The pump motor of a pool robot hangs inside a sealed plastic housing, and its shaft leaves upwards into the water. The part between them holds the motor, seals the shaft and gets rid of the motor's heat. Heights start at the motor's face, in mm.
- Motor: 42 across, pilot 14 × 2, four M3 sealing screws on a 32 circle, each with an O-ring under its head because water stands over them, shaft 8, 2,500 rpm. It loses 11 W and has no other good way to cool.
- Two lip seals, 8 × 16 × 5, in a seat 16 H8.
- Housing: hole 43, seat at height 1.5, O-ring 46 × 2 in the housing, four 2.9 screws on radius 28.5, at 60, 120, 240 and 300° from the way to the robot's rear.
- The impeller starts at height 19. The legs of its duct leave a radius of 36 free.
- Pumped, chlorinated water flows over the outside; depth 3 m.
- Impeller thrust about 14 N. 20,000 a year.

Heat decides the material. Through 4 mm of stainless steel over the motor, 11 W needs 11 × 0.004 / (15 × 0.00123) = 2.4 K; through the same plate in plastic it would be over 150 K. Grade 316 also stands chlorinated water, and it gives the seals a seat that does not creep.

Everything except the screw holes is round, so the part is turned from bar, the seal side first, then drilled in a jig and passivated. The plate is 63 mm across, which covers the O-ring and the outer screws. A 1.5 mm spigot centres it in the housing.

A boss of 20 mm rises to 15.5 mm and holds both seals one above the other, 3.5 mm below the impeller. A lead-in at its mouth spares their rubber. The ledge under the seals has a 9.2 mm hole, clear of the shaft.

The part in CadQuery (millimetres):

```python
"""Pump flange. The pump motor's heat passes through it into the water that the pump draws."""

import math
import cadquery as cq

BOX_WALL = 4
MOTOR_PCD = 32
MOTOR_BOSS = 14
SEAL_D = 16
SEAL_W = 5
PLATE_R, PLATE_SPIGOT, PLATE_SPIGOT_D, PLATE_SCREW_R, PLATE_BOSS_D, SEAL_FLOOR, SHAFT_HOLE = 31.5, 1.5, 42.8, 28.5, 20, 5, 9.2
EDGE_BREAK = 0.3
PLATE_BLEND = 0.8
DUCT_ANGLES = (60, 120, 240, 300)
SMALL_CLEAR = 3.3


def polar(r, angle):
    return r * math.cos(math.radians(angle)), r * math.sin(math.radians(angle))


def seal_top(seals):
    return SEAL_FLOOR + seals * SEAL_W + 0.5


def seal_bore(seals):
    """Over a motor's face at z = 0: the room for its pilot, its shaft and the lip seals, whose seat is 16 H8 to DIN 3760."""
    pilot, shaft, seat, top = MOTOR_BOSS / 2 + 0.05, SHAFT_HOLE / 2, SEAL_D / 2, seal_top(seals)
    return [(pilot, 0), (pilot, 2.2), (shaft, 2.2), (shaft, SEAL_FLOOR), (seat, SEAL_FLOOR), (seat, top - 0.7), (seat + 0.35, top)]


def plate_holes():
    return [*[polar(MOTOR_PCD / 2, 45 + 90 * k) for k in range(4)], *[polar(PLATE_SCREW_R, a) for a in DUCT_ANGLES]]


spigot, boss, top, c = PLATE_SPIGOT_D / 2, PLATE_BOSS_D / 2, seal_top(2), EDGE_BREAK
flange = (
    cq.Workplane("XZ")
    .polyline([*seal_bore(2), (boss - c, top), (boss, top - c), (boss, BOX_WALL), (PLATE_R - c, BOX_WALL),
               (PLATE_R, BOX_WALL - c), (PLATE_R, PLATE_SPIGOT), (spigot, PLATE_SPIGOT), (spigot, c), (spigot - c, 0)])
    .close()
    .revolve(360, (0, 0, 0), (0, 1, 0))
)
flange = (
    flange.edges("%CIRCLE")
    .filter(lambda e: abs(e.radius() - boss) < 1e-3 and abs(e.Center().z - BOX_WALL) < 1e-3)
    .fillet(PLATE_BLEND)
)
holes = cq.Workplane("XY").pushPoints(plate_holes()).circle(SMALL_CLEAR / 2).extrude(BOX_WALL)

result = flange.cut(holes)
```
